This case joins a robot's forearm to its elbow and houses the roll gears in grease; positions are (across, up) in mm from the forearm axis, depths forward from the elbow's face, which has a 0.4 gasket. On the axis sit two 60 × 78 × 10 bearings at depths 32 to 42 and 48 to 58, a 70 × 90 × 10 seal ahead of them and a 117.4 diameter wheel; at (47.7, −44.9) an 89.6 wheel whose 22 × 6 bearing starts at depth 34; at (72, 0) a 16.4 pinion. The forearm, a 92 diameter tube, turns ahead of the case from depth 72 and has a zero mark on its side at (46, 0). The elbow has M6 threads at (−58, 40), (−58, −44), (0, 74), (−20, −74), (72, 36), (98, −5), (89, −87), (17, −92) and 6 mm dowels at (−30, 68), (99, −66). It bears 386 N m of bending and 12 kg of equipment on top, on four M6 screws, 36 × 40, centred at depth 30; 1,500 a year.

Bearings, seal and gears need one stiff, grease-tight body. At 1,500 a year a metal mould pays, so it is gravity die cast in A356, open side up, with draft on walls and room.

The gear room clears the wheel tips by more than 2 mm and ends in a flat floor at depth 34. An octagonal nose reaches depth 70 round the main bearings, while the lobe over the side gears stops at 47 to save metal. A 6 mm shoulder, bored 73, stands between the two bearing seats and locates both outer rings. The seats are bored from both ends.

The eight bolts span 166 mm in height, so 386 N m would pull with 2.3 kN if the top and bottom bolts took it alone. One dowel has a round hole and the other a slot with 0.5 mm each way, which absorbs spacing errors. A pad 97 mm above the axis has four M6 threads for the equipment. Two M6 ports serve for greasing.

The model, in CadQuery:

```python
"""J4 gear case; J4 is the forearm's roll axis.

x = 0 lies 101 behind the elbow's face and forward is -x, so a depth d is at x = -101 - d; y is across and z up from the forearm axis.
"""

import math
import cadquery as cq

STOCK = 3  # left on cast faces that are machined
DRAFT = math.tan(math.radians(1.2))  # cast walls taper from the joint end forward
LEAD_IN = 0.5
DRILL_POINT = math.tan(math.radians(20))
SLIP = 0.04
SLOT_PLAY = 0.5  # of a dowel along its slot, each way
GASKET = 0.4
M6_PITCH, M6_CLEAR = 1, 6.6


class Gear:
    """Spur teeth, 20 degrees."""

    def __init__(self, module, teeth, shift=0):
        self.r = module * teeth / 2
        self.tip = self.r + module * (1 + shift)


def corners(*points):
    """An anticlockwise convex polygon (u, v, corner radius) as the circles that its outline wraps."""
    circles = []
    for before, here, after in zip(points[-1:] + points[:-1], points, points[1:] + points[:1]):
        u, v, r = here
        a = cq.Vector(u - before[0], v - before[1]).normalized()
        b = cq.Vector(after[0] - u, after[1] - v).normalized()
        k = r / (1 + a.dot(b))
        circles.append((u - (a.y + b.y) * k, v + (a.x + b.x) * k, r))
    return circles


WALL_X = -101
CASE_X, CASE_LOBE_X, CASE_FLOOR = -171, -148, -135
OCTAGON = corners((-70, 43, 10), (-70, -48, 10), (-35, -88, 10), (35, -88, 10), (70, -48, 10), (70, 43, 10), (35, 86, 10), (-35, 86, 10))
CASE_LOBE = corners((-25, -84, 10), (20, -103, 10), (90, -103, 10), (109, -80, 10), (109, 20, 10), (38, 78, 10))
TOP_PAD, TOP_PAD_Z = (-160, 30), 97  # front end, half width
TOP_PAD_THREADS = [(-149, -20), (-149, 20), (-113, -20), (-113, 20)]
CASE_BOLTS = [(-58, 40), (-58, -44), (0, 74), (-20, -74), (72, 36), (98, -5), (89, -87), (17, -92)]
CASE_DOWELS, CASE_BOLT_SEAT = [(-30, 68), (99, -66)], -142
J4_BEARING = (60, 78, 10)
J4_BEARING_X = (-159, -143)
J4_SEAL = (70, 90, 10)
J4_WHEEL, J4_SECOND = Gear(1, 116, -0.3), Gear(1, 15, 0.3)
J4_FIRST, J4_PINION = Gear(1, 88, -0.2), Gear(1, 14, 0.2)
J4_MOTOR_AT = (72, 0)
J4_SPANS = (J4_WHEEL.r + J4_SECOND.r, J4_FIRST.r + J4_PINION.r)
J4_IDLER_ANGLE = -math.acos((J4_SPANS[0] ** 2 + J4_MOTOR_AT[0] ** 2 - J4_SPANS[1] ** 2) / (2 * J4_SPANS[0] * J4_MOTOR_AT[0]))
J4_IDLER_AT = (J4_SPANS[0] * math.cos(J4_IDLER_ANGLE), J4_SPANS[0] * math.sin(J4_IDLER_ANGLE))
J4_IDLER_BEARING = (10, 22, 6)
J4_GREASE = [(84, -34), (66, -74)]
TUBE_D = 92


def across(x):
    return cq.Workplane("YZ", origin=(x, 0, 0))


def outline(circles, x, grow=0):
    """The band that is wrapped anticlockwise round circles (y, z, r) at x, set out by grow."""
    circles = [(cq.Vector(x, u, v), r + grow) for u, v, r in circles]
    normals, edges = [], []
    for (a, ra), (b, rb) in zip(circles, circles[1:] + circles[:1]):
        run = b - a
        normals.append(math.atan2(run.z, run.y) - math.acos((ra - rb) / run.Length))
    for k, (centre, r) in enumerate(circles):
        after, r_after = circles[(k + 1) % len(circles)]
        first, last = normals[k - 1], normals[k]
        turn = (last - first) % math.tau
        start, middle, end = (cq.Vector(0, math.cos(a), math.sin(a)) for a in (first, first + turn / 2, last))
        edges.append(cq.Edge.makeThreePointArc(centre + start * r, centre + middle * r, centre + end * r))
        edges.append(cq.Edge.makeLine(centre + end * r, after + end * r_after))
    return cq.Wire.assembleEdges(edges)


def drafted(circles, start, end, edge, grow=0):
    """A body that has its outline at start and tapers away from there, with the edges of its front face rounded."""
    wires = [outline(circles, x, grow - DRAFT * abs(x - start)) for x in (start, end)]
    return cq.Workplane(obj=cq.Solid.makeLoft(wires, True)).faces("<X").edges().fillet(edge)


def joined(body, other, r):
    """Two cast bodies as one, with the seam between them rounded."""
    old = cq.Compound.makeCompound(body.edges().vals() + other.edges().vals())

    def on_seam(edge):
        return cq.Vertex.makeVertex(*edge.positionAt(0.5).toTuple()).distance(old) > 1e-3

    return body.union(other).edges().filter(on_seam).fillet(r)


def turned(points, at=(0, 0)):
    """A tool with the outline (x, r), turned about the line along x through at."""
    return cq.Workplane("XY").polyline(points).close().revolve(360, (0, 0), (1, 0)).translate((0, *at))


J4_GEAR_ROOM = [(0, 0, J4_WHEEL.tip + 3), (*J4_IDLER_AT, J4_FIRST.tip + 3), (*J4_MOTOR_AT, 14)]

# casting
back = WALL_X + STOCK
pad = corners((-TOP_PAD[1], 70, 4), (TOP_PAD[1], 70, 4), (TOP_PAD[1], TOP_PAD_Z + STOCK, 4), (-TOP_PAD[1], TOP_PAD_Z + STOCK, 4))
case = drafted(OCTAGON, back, CASE_X, 4, grow=0.5)
case = joined(case, drafted(CASE_LOBE, back, CASE_LOBE_X, 4), 3)
case = joined(case, drafted(pad, back, TOP_PAD[0], 2), 3)
case = case.cut(drafted(J4_GEAR_ROOM, back + 1, CASE_FLOOR, 3))

# joint face
case = case.cut(across(WALL_X - GASKET).rect(250, 250).extrude(5 + GASKET))

# bearing seats, bearing shoulder and seal seat
r, r_seal = J4_BEARING[1] / 2, J4_SEAL[1] / 2
seal_end = J4_BEARING_X[0] - 1
shoulder = J4_BEARING_X[0] + J4_BEARING[2]
case = case.cut(turned([
    (CASE_FLOOR, 0), (CASE_FLOOR, r + LEAD_IN), (CASE_FLOOR - LEAD_IN, r), (J4_BEARING_X[1], r),
    (J4_BEARING_X[1], 73 / 2), (shoulder, 73 / 2),
    (shoulder, r), (seal_end + LEAD_IN, r), (seal_end, r + LEAD_IN),
    (seal_end, r_seal), (CASE_X + LEAD_IN, r_seal), (CASE_X, r_seal + LEAD_IN), (CASE_X, 0),
]))

# idler bearing seat and inner ring relief
r = (J4_IDLER_BEARING[1] - 0.01) / 2
seat_end = CASE_FLOOR - J4_IDLER_BEARING[2]
case = case.cut(turned([
    (CASE_FLOOR, 0), (CASE_FLOOR, r + LEAD_IN), (CASE_FLOOR - LEAD_IN, r), (seat_end, r),
    (seat_end, 9), (CASE_FLOOR - 7, 9), (CASE_FLOOR - 7, 0),
], J4_IDLER_AT))

# bolt holes and counterbores
case = case.cut(across(WALL_X).pushPoints(CASE_BOLTS).circle(M6_CLEAR / 2).extrude(CASE_BOLT_SEAT - WALL_X))
case = case.cut(across(CASE_X).pushPoints(CASE_BOLTS).circle(11 / 2).extrude(CASE_BOLT_SEAT - CASE_X))

# dowel hole
case = case.cut(turned([
    (WALL_X, 0), (WALL_X, 3), (WALL_X - 9, 3), (WALL_X - 9, 2.9), (WALL_X - 10, 2.9), (WALL_X - 10 - 2.9 * DRILL_POINT, 0),
], CASE_DOWELS[1]))

# dowel slot; it points toward the other dowel, which sets the place, so that this dowel only sets the angle
(u0, v0), (u1, v1) = CASE_DOWELS
slot_angle = math.degrees(math.atan2(v1 - v0, u1 - u0))
case = case.cut(across(WALL_X).center(u0, v0).slot2D(2 * SLOT_PLAY + 6 + SLIP, 6 + SLIP, slot_angle).extrude(-9))

# grease ports
case = case.cut(across(CASE_LOBE_X).pushPoints(J4_GREASE).circle(3).extrude(CASE_FLOOR - CASE_LOBE_X))

# zero mark: a dimple that stands beside the one on the next link at the axis's zero
case = case.cut(turned([(CASE_X, 0), (CASE_X, 1), (CASE_X + 1, 1), (CASE_X + 1 + DRILL_POINT, 0)], (TUBE_D / 2 + 4, 0)))

# equipment pad
case = case.cut(cq.Workplane("XY", origin=(-130, 0, TOP_PAD_Z)).rect(70, 70).extrude(5))

# equipment and eye bolt threads
pilot, deep = (6 - M6_PITCH) / 2, 10 + 2.5 * M6_PITCH
thread = (
    cq.Workplane("XZ")
    .polyline([(0, 0), (0, -deep - pilot * DRILL_POINT), (pilot, -deep), (pilot, -10), (3, -10), (3, 0)])
    .close()
    .revolve(360, (0, 0), (0, 1))
)
for x, y in TOP_PAD_THREADS:
    case = case.cut(thread.translate((x, y, TOP_PAD_Z)))

result = case
```
